Around the turning barrel of a pond skimmer goes an outer shell that hangs from a round plate at the top and carries the ring gear that drives the barrel. Heights are measured down from the plate's upper face.

- Plate: 477.6 across, 12 thick, with eight M4 radial threads 6.5 down.
- Ring gear: 477.2 across, 30 high, 3.6 kg, its upper face 223 down. Eight radial holes of 5.3 are 236 down, in line with the plate's threads, every 45°.
- A side wheel meshes with the ring from below, inside the shell. It reaches out to radius 221 and down to 348.
- A funnel 500 across begins 1 mm above the plate, and the shell should continue its outline.

The drive gives up to 122 N m. The shell is to be clear green. It turns partly under water, in sunlight, and people may reach for the gear from the side. One per machine, 50 a year.

A clear tube 500 across is no stock size at 50 a year, so I form 12 mm PET sheet hot, butt-weld it and dress the seam flush. It is then bored, drilled and polished.

Formed sheet is not round enough to locate a gear. Both ends are therefore bored to 478, 12 deep for the plate and 128 deep for the ring. The ring lies against the shoulder where its bore ends, which sets its height.

Eight countersunk M4 holes at the top and eight M5 threads at the ring carry the torque. At 122 N m each takes 122/(0.239 × 8) = 64 N where the shell meets the plate and the ring. All screws stay flush with the outside.

The shell is 351 high. Its edge hangs 98 below the ring and 3 below the side wheel, which reaches down to 348, so a hand cannot reach the teeth of either straight from the side. A shell 331 high would still cover the ring, but would leave the wheel's lowest 17 mm, teeth and all, bare below the edge. The gear stays open from underneath, where fingers still reach the mesh: the power must be off before anyone reaches under the edge.

The part in build123d (millimetres):

```python
"""Skirt: the outer shell.

Its lower edge lies on z = 0 and z points up, so the plate's upper face is at z = 351.
Names that end in _Z are heights in the whole machine, where that face is at 766.
"""

import math
from build123d import *

CLEAR = {3: 3.4, 4: 4.5, 5: 5.5, 6: 6.6}
SINK = 2.24  # head of ISO 10642 over its thread diameter
LEAD_IN = 0.5
OUTER_R = 250
BAND_Z = 766
HOOD_T = 12
SKIRT_Z, SKIRT_WALL = 415, 12  # its edge hangs 3 below the side wheel; sheet, formed hot and butt-welded, with the seam dressed flush
SKIRT_SEAT_R = 239  # bored from each end to a shoulder, for the hood plate and the ring gear
SKIRT_SCREW_Z, SKIRT_SCREWS, SKIRT_TURN = 759.5, 8, 4.6
SKIRT_H = BAND_Z - SKIRT_Z
SKIRT_BORE_R = OUTER_R - SKIRT_WALL
RING_Z = 513
RING_W = 30
RING_SCREW_Z = 530


def polar(r, angle, z=0.0):
    return Vector(r * math.cos(math.radians(angle)), r * math.sin(math.radians(angle)), z)


def evenly(count, start=0.0):
    return [start + k * 360 / count for k in range(count)]


def facing(point, way):
    """A place at the point, with its z along the way."""
    return Location(Plane(origin=point, z_dir=way))


def radial(r, angle, z, sign=1):
    """A place on a cylinder, with its z pointing out of it, or into it."""
    return facing(polar(r, angle, z), polar(sign, angle))


def chamfered(points):
    """An outline whose corners with a third number are cut back by that much."""
    out = []
    for before, (r, z, *size), after in zip([points[-1], *points], points, [*points[1:], points[0]]):
        for other in (before, after) if size else ():
            length = math.dist((r, z), other[:2])
            out.append((r + (other[0] - r) * size[0] / length, z + (other[1] - z) * size[0] / length))
        out += [] if size else [(r, z)]
    return out


def profile(points):
    """The half section of a round piece, from (radius, height) corners."""
    with BuildSketch(Plane.XZ) as sketch:
        with BuildLine():
            Polyline(*chamfered(points), close=True)
        make_face()
    return sketch.sketch


def sunk_hole(d, depth):
    """The room of a countersunk screw, down from z = 0."""
    head, bore = SINK * d / 2, CLEAR[d] / 2
    with BuildPart() as hole:
        revolve(profile([(0, 1), (head, 1), (head, 0), (bore, bore - head), (bore, -depth), (0, -depth)]))
    return hole.part


def seated_tube(inner, outer, height, seat, below, above):
    """The half section of a tube that is bored from both ends, with lead-ins."""
    return profile([(seat, 0, LEAD_IN), (outer, 0), (outer, height), (seat, height, LEAD_IN), (seat, height - above), (inner, height - above), (inner, below), (seat, below)])


SKIRT_ANGLES = evenly(SKIRT_SCREWS, SKIRT_TURN)
RING_SEAT_H = RING_Z + RING_W - SKIRT_Z

with BuildPart() as skirt:
    revolve(seated_tube(SKIRT_BORE_R, OUTER_R, SKIRT_H, SKIRT_SEAT_R, RING_SEAT_H, HOOD_T))
    with Locations(*[radial(OUTER_R, angle, SKIRT_SCREW_Z - SKIRT_Z) for angle in SKIRT_ANGLES]):
        add(sunk_hole(4, 2 * SKIRT_WALL), mode=Mode.SUBTRACT)
    with Locations(*[radial(OUTER_R, angle, RING_SCREW_Z - SKIRT_Z) for angle in SKIRT_ANGLES]):
        Cylinder(5 / 2, 3 * SKIRT_WALL, mode=Mode.SUBTRACT)

result = skirt.part
```
